- Last piece of a robot arm: it carries the tool, a small circuit board and the tool's electric socket.
- Datum: the face that meets the last joint. 
- Joint side: a 55.9 mm spigot enters 6 mm. Ten M3 screws on a 68 mm circle must stand out of this piece, with at least 7 mm of thread in it. A radial M3 screw, 3 mm below the face, fixes the angle. The joint is 82 mm across.
- Tool side: ISO 9409-1-50-4-M6, so 63 mm outside, a 31.5 mm recess, four M6 and a 6 mm dowel hole on a 50 mm circle. At most 45 mm from the datum.
- Board: 52 mm across, two M3 screws on a 44 mm circle, with about 18 mm above it for plugs and wires.
- Socket: M8 × 1, entering from the side.
- Load: 5 kg tool; 50 N m when the joint's brake closes.
- 200 a year.

Both faces have to be true to one axis, so the piece is turned from 6061-T6 bar, then drilled and tapped from both ends and the side.

The joint side is hollow, 56 mm across and 20 mm deep. One bore serves as the spigot's pilot and as the board's room. The wall round it is 11.5 mm thick, which takes the ten M3 threads, 8.8 mm deep, and gives the M8 socket a long thread. A flat seat is cut for the socket's seal.

The tool face lies 38 mm from the datum. The M6 threads are 12 mm deep, two diameters, as suits aluminium. Their drilled holes end 4.3 mm short of the board's room, so dust can't enter through them.

The body is 79 mm across, just inside the joint's 82 mm, and steps down to the standard 63 mm for the last 6 mm.

The part in CadQuery (millimetres):

```python
"""Tool end."""

from math import cos, radians, sin
import cadquery as cq

BRANCH_R = 39.5
SCREW, CIRCLE = 3, 34
PILOT, SPIGOT = 28, 6
COUPLING_SCREWS = 10
COUPLING_THREAD = 8.8
TOOL_L, TOOL_NOSE = 38, 6
TOOL_ROOM = 20
TOOL_SOCKET_Z = 13
TOOL_BOARD_SCREW_R = 22
ISO_OUTSIDE, ISO_CIRCLE, ISO_RECESS, ISO_DOWEL, ISO_THREAD = 63, 25, 31.5, 6, 12  # ISO 9409-1-50-4-M6
PITCH = {3: 0.5, 6: 1}


def polar(r, angle):
    return r * cos(radians(angle)), r * sin(radians(angle))


def ring_of(r, count, start=0):
    return [polar(r, start + k * 360 / count) for k in range(count)]


def core_depth(d, depth):
    return depth + 1.5 * PITCH[d] + 0.2


def tapped(plane, points, d, depth):
    """Blind tapped holes, with the drilled room for the tap's lead."""
    thread = cq.Workplane(plane).pushPoints(points).circle(d / 2).extrude(-depth)
    core = cq.Workplane(plane).pushPoints(points).circle((d - PITCH[d]) / 2).extrude(-core_depth(d, depth))
    return thread.union(core)


COUPLING_HOLES = ring_of(CIRCLE, COUPLING_SCREWS, 180 / COUPLING_SCREWS)
ISO_HOLES = ring_of(ISO_CIRCLE, 4, 45)
TOOL_BOARD_SCREWS = ring_of(TOOL_BOARD_SCREW_R, 2, 90)


def tool_end_section():
    """Half section (radius, z), with its chamfers."""
    nose, recess, step = ISO_OUTSIDE / 2, ISO_RECESS / 2, TOOL_NOSE - TOOL_L
    return [
        (0, -TOOL_ROOM - 3), (18, -TOOL_ROOM - 3), (18, -TOOL_ROOM), (PILOT, -TOOL_ROOM),
        (PILOT, -0.5), (PILOT + 0.5, 0),
        (BRANCH_R - 0.4, 0), (BRANCH_R, -0.4),
        (BRANCH_R, step + 1.5), (BRANCH_R - 1.5, step),
        (nose, step), (nose, 0.5 - TOOL_L), (nose - 0.5, -TOOL_L),
        (recess + 0.4, -TOOL_L), (recess, 0.4 - TOOL_L),
        (recess, 6 - TOOL_L), (0, 6 - TOOL_L),
    ]


top = cq.Plane.XY()
room_floor = cq.Plane(origin=(0, 0, -TOOL_ROOM), xDir=(1, 0, 0), normal=(0, 0, 1))
flange = cq.Plane(origin=(0, 0, -TOOL_L), xDir=(1, 0, 0), normal=(0, 0, -1))

part = cq.Workplane("XZ").polyline(tool_end_section()).close().revolve(360, (0, 0, 0), (0, 1, 0))

# Ring of tapped holes and the radial hole of the locating screw
part = part.cut(tapped(top, COUPLING_HOLES, SCREW, COUPLING_THREAD))
part = part.cut(
    cq.Workplane("YZ", origin=(PILOT - 1, 0, -SPIGOT / 2)).circle(SCREW / 2).extrude(BRANCH_R + 2 - PILOT)
)

# Tool flange
part = part.cut(tapped(flange, ISO_HOLES, 6, ISO_THREAD))
part = part.cut(cq.Workplane(flange).center(ISO_CIRCLE, 0).circle(ISO_DOWEL / 2).extrude(-7))

# Board screws
part = part.cut(tapped(room_floor, TOOL_BOARD_SCREWS, 3, 5.5))

# Socket in the side
socket = cq.Workplane("YZ", origin=(1 - BRANCH_R, 0, -TOOL_SOCKET_Z))
part = part.cut(socket.circle(6.5).extrude(-2))
part = part.cut(socket.circle(8 / 2).extrude(13))

result = part
```
